- Short pivot pin for a robot arm's shoulder. One stands on each side of the arm; nothing may pass between them, because the arm's beam is there.
- Datum: inner face of the upright plate that holds it, measured towards the arm.
- The plate is 10 mm thick and has a 25 mm seat, 4 mm deep, in that face. Its outer face is open to tools, and it comes off sideways once its four M8 screws and a hinge pin are out. The hinge pin draws outward, where the rear wheel stands in its way, so the track and its wheels come off first.
- The arm's flanged bush, bored 25.04 mm, runs from 0.25 to 9.25 mm.
- The beam's side begins at 9.75 mm.
- Load: 2.3 kN across the pin. Swings 100° at 6° a second.
- Must come out from the side without taking the arm apart. Outdoors.
- 240 a year.

A through pin is ruled out by the beam, so each side gets a stub that is held from one end only. It is turned from 303 stainless, which cuts freely and doesn't rust where the bush rubs any coating away.

The diameter is 24.94 mm, which fits the plate's seat closely and leaves 0.1 mm in the bush. The length is 13.25 mm: 4 in the seat and 9.25 beyond it. It fills the bush to its end and stops 0.5 mm short of the beam. Over the 7.5 mm of bush behind the flange, 2,300 / (25 × 7.5) makes 12 MPa, easy for a slow swing.

Three M4 threads on a 16 mm circle take screws from outside the plate. A single central screw could work loose as the bush drags the pin to and fro; three also stop it from turning. The seat carries the load across. But the middle of the bush behind its flange is 7.5 mm from the middle of the seat, so the load also tips the pin, with 2,300 × 7.5 = 17,250 N mm. The seat is too short to hold against that, so the screws do. As the pin tips on its edge, 12 mm from its axis, the furthest screw pulls with at most 17,250 × 20 / (20² + 2 × 8²) = 650 N, well within an M4 that is kept tight.

The seat's floor bars the pin's way out through the plate. With the track and its wheels off and the arm propped, the plate comes off sideways and brings the pin along.

The model, in CadQuery:

```python
"""Trunnion. z = 0 is the floor of the plate's seat, and z points away from the arm; the plate's inner face is at z = -4."""

import math
import cadquery as cq

LEAD_IN = 0.5  # chamfer on bores and shaft ends
SLIP = 0.06


def polar(radius, angle):
    return (radius * math.cos(math.radians(angle)), radius * math.sin(math.radians(angle)))


def ring(diameter, count, start=45):
    return [polar(diameter / 2, start + 360 * k / count) for k in range(count)]


BEAM = 50
CHEEK_T = 8
CHEEK_Y = BEAM / 2 + CHEEK_T
BUSH_FLANGE, PIVOT_PLAY = (35, 1.5), 0.5  # ISO 3547
PLATE_Y = CHEEK_Y + BUSH_FLANGE[1] + PIVOT_PLAY / 2
TRUNNION_D = 25
TRUNNION_SEAT = 4
TRUNNION_SCREWS = ring(16, 3, 90)

result = (
    cq.Workplane("XY")
    .circle((TRUNNION_D - SLIP) / 2)
    .extrude(BEAM / 2 + 0.5 - PLATE_Y - TRUNNION_SEAT)
    .edges("%CIRCLE")
    .chamfer(LEAD_IN)
    .faces(">Z")
    .workplane(origin=(0, 0, 0))
    .pushPoints(TRUNNION_SCREWS)
    .hole(4, 15)
)
```
